Inside a hand-worked grease pump, a piston lifts grease in a 32 mm steel bore against 60 bar and lets it pass upwards as it goes down again. The rod ends in an M14x1.5 thread, 14 mm long, below a 16 mm shoulder, which is the datum. The thread's end face has a pocket 7 mm across and 12 mm deep, where a light spring can sit. The piston's flat underside has to be 45 mm below the shoulder, where it lands on the foot valve to end the stroke. Lifting puts 4.35 kN on the joint with the rod, some 40,000 times a year. 2,000 pistons are needed each year, and each must come off its rod for service.

The piston has to seal, carry a valve and run in steel without seizing. Brass runs well there and turns quickly.

The land is 31.7 mm across, 0.15 mm clear a side, and carries a 28 x 2.5 O-ring in a 2 mm deep gland, squeezed by 20%. I specify hard rubber because of that gap at 60 bar.

An 11 mm ball sits on a 90° seat above a 7.5 mm inlet. The rod's end closes the chamber, holds the spring and stops the ball after 5.7 mm. Grease leaves through four 7 mm ports in the 22 mm neck. About 120 mm² of brass remains between them, so lifting stresses it to 36 MPa.

The neck seats on the rod's shoulder. Two 4 mm holes in the underside take a pin spanner, which leaves the sealing land untouched.

The part in build123d (millimetres):

```python
"""Piston. z = 0 on its flat underside; the rod's shoulder is at z = 45."""

from build123d import *

LEAD = 1  # chamfer on the outer edges of land and neck
BORE = 32
PISTON_D, PISTON_LAND, PISTON_NECK, PISTON_H, PISTON_GROOVE_Z = 31.7, 16, 22, 45, 6
PISTON_INLET = 7.5
PISTON_CHAMBER = 12.5
PISTON_SEAT = 17
PISTON_SEAT_H = 2
GROOVE_D = 28
GROOVE_W = 3.3
PORT_D, PORT_Z, PISTON_THREAD_L = 7, 23.5, 17
PEG_D, PEG_L, PEG_SPAN = 4, 5, 18  # holes for a pin spanner
ROD_THREAD = 14
SUB = Mode.SUBTRACT


def barrel(d, z0, z1, mode=Mode.ADD):
    with Locations((0, 0, (z0 + z1) / 2)):
        Cylinder(d / 2, z1 - z0, mode=mode)


def turned(*points, mode=Mode.ADD):
    """A revolved outline of (diameter, z) corners."""
    with BuildSketch(Plane.XZ) as outline:
        Polygon(*[(d / 2, z) for d, z in points], align=None)
    revolve(outline.sketch, Axis.Z, mode=mode)


def groove(d0, d1, z, width):
    turned((d0, z), (d1, z), (d1, z + width), (d0, z + width), mode=SUB)


def rims(part, *places):
    """The round edges at these (diameter, z)."""
    return [e for e in part.edges().filter_by(GeomType.CIRCLE) for d, z in places if abs(e.radius - d / 2) + abs(e.arc_center.Z - z) < 1e-4]


with BuildPart() as piston:
    barrel(PISTON_D, 0, PISTON_LAND)
    barrel(PISTON_NECK, PISTON_LAND, PISTON_H)
    chamfer(rims(piston, (PISTON_D, 0), (PISTON_D, PISTON_LAND), (PISTON_NECK, PISTON_H)), LEAD)
    groove(GROOVE_D, BORE, PISTON_GROOVE_Z, GROOVE_W)
    turned((0, 0), (PISTON_INLET, 0), (PISTON_INLET, PISTON_SEAT), (PISTON_INLET + 2 * PISTON_SEAT_H, PISTON_SEAT + PISTON_SEAT_H),
           (PISTON_CHAMBER, PISTON_SEAT + PISTON_SEAT_H), (PISTON_CHAMBER, PISTON_H), (0, PISTON_H), mode=SUB)
    barrel(ROD_THREAD, PISTON_H - PISTON_THREAD_L, PISTON_H, SUB)
    with GridLocations(PEG_SPAN, 0, 2, 1):
        barrel(PEG_D, 0, PEG_L, SUB)
    with Locations((0, 0, PORT_Z)), PolarLocations(PISTON_NECK / 2, 4):
        Cylinder(PORT_D / 2, PISTON_CHAMBER, rotation=(0, 90, 0), mode=SUB)

result = piston.part
```
